- Closes one end of a dry electronics tube, together with a removable plate, down to 10 m of sea water.
- Datum: the tube's end face and axis; z points into the tube.
- Tube: 152.4 outside; bored to 145 for 21 mm, with a lead-in chamfer.
- End plate: 152.4 across, with 4.5 mm holes, six on a 142 circle. Its connectors reach 52 from the axis and need a clear way in.
- Equipment tray: at one end its fork lies on the z = 0 face and takes two M3 screws, 61.5 either side of the axis. At the other end its tongue rests inside. They reach up to 68.9 from the axis.
- Pressure: 0.1 MPa, about 1.8 kN on the end.
- Tie rods outside the tube hold the ends on.
- 20 a year.

Seal seats must be round and smooth, so this ring is turned from thick 6061-T6 tube and anodised.

A spigot of 144.7 enters the tube for 20 mm and carries two O-rings of 2 mm cord. Their grooves leave 1.5 to the tube's bore, a squeeze of 25 per cent. The spigot's bore of 138 just admits the tray.

Outside the tube is a 10 mm flange with a bore of 116, well clear of the connectors. A third O-ring lies in its face at a radius of 63, inside the plate's screws. Those six M4 holes are blind. The tray's M3 holes come from the other side and stop at 7.5, which leaves 1 mm under the face groove, so no screw opens a leak. That 7.5 must include the drill's point, which is 0.75 long: drilled to 7.5 at full width, the holes would leave only 0.25. The screws need no more than 5 mm of thread.

The model, in FreeCAD:

```python
"""End flange. z = 0 lies on the tube's end. Two O-rings seal in the tube and one under the end plate."""

import math
import FreeCAD as App
import Part
from FreeCAD import Vector

SEAL_GROOVE, SEAL_DEPTH = 2, 1.15  # defaults, for 1.5 mm O-rings; the 2 mm ones here have their own sizes
HOUSING_R = 152.4 / 2
HOUSING_IN = 72.5
END_T = 10
END_SPIGOT = 20
END_BORE = 58
END_IN = 69
END_SCREWS = 71
END_TAP = 8.5
END_SEALS, END_FACE_SEAL = (7, 14), 63
TRAY_SCREWS = 61.5
TRAY_TAP = 7.5


def polar(radius, angle, z=0):
    return Vector(radius * math.cos(math.radians(angle)), radius * math.sin(math.radians(angle)), z)


def rod(start, end, d):
    way = end - start
    return Part.makeCylinder(d / 2, way.Length, start, way)


def section(points):
    """A half section of (radius, z) corners, to be revolved about z."""
    return Part.Face(Part.makePolygon([Vector(r, 0, z) for r, z in points + points[:1]]))


def ring(inner, outer, z0, z1, edge=0):
    """The half section of a ring or disc, its outer edges broken."""
    if not edge:
        return section([(inner, z0), (outer, z0), (outer, z1), (inner, z1)])
    return section([(inner, z0), (outer - edge, z0), (outer, z0 + edge), (outer, z1 - edge), (outer - edge, z1), (inner, z1)])


def turned(outside, bore):
    """The half section between two runs of (radius, z), both listed from the bottom up."""
    return section(outside + bore[::-1])


def revolve(face):
    return face.revolve(Vector(0, 0, 0), Vector(0, 0, 1), 360)


def groove(z, radius, width=SEAL_GROOVE, depth=SEAL_DEPTH):
    """An O-ring's groove that seals against a bore of that radius: from, to and root."""
    return (z - width / 2, z + width / 2, radius - depth)


def groove_sections(grooves):
    return [ring(root, root + 20, z0, z1) for z0, z1, root in grooves]


def holes(radius, angles, d, z0, z1):
    return [rod(polar(radius, a, z0), polar(radius, a, z1), d) for a in angles]


END_OUTSIDE = [(HOUSING_R - 0.5, -END_T), (HOUSING_R, 0.5 - END_T), (HOUSING_R, 0), (HOUSING_IN - 0.15, 0), (HOUSING_IN - 0.15, END_SPIGOT - 2), (HOUSING_IN - 0.9, END_SPIGOT)]
END_INSIDE = [(END_FACE_SEAL + 1.3, -END_T), (END_FACE_SEAL + 1.3, 1.5 - END_T), (END_FACE_SEAL - 1.3, 1.5 - END_T), (END_FACE_SEAL - 1.3, -END_T), (END_BORE, -END_T), (END_BORE, 0), (END_IN, 0), (END_IN, END_SPIGOT)]
END_GROOVES = [groove(z, HOUSING_IN, 2.65, 1.5) for z in END_SEALS]

flange = revolve(turned(END_OUTSIDE, END_INSIDE))
flange = flange.cut([revolve(s) for s in groove_sections(END_GROOVES)])
flange = flange.cut(holes(END_SCREWS, range(0, 360, 60), 4, -END_T, END_TAP - END_T) + holes(TRAY_SCREWS, (0, 180), 3, -TRAY_TAP, 0))

result = flange
Part.show(result)
```
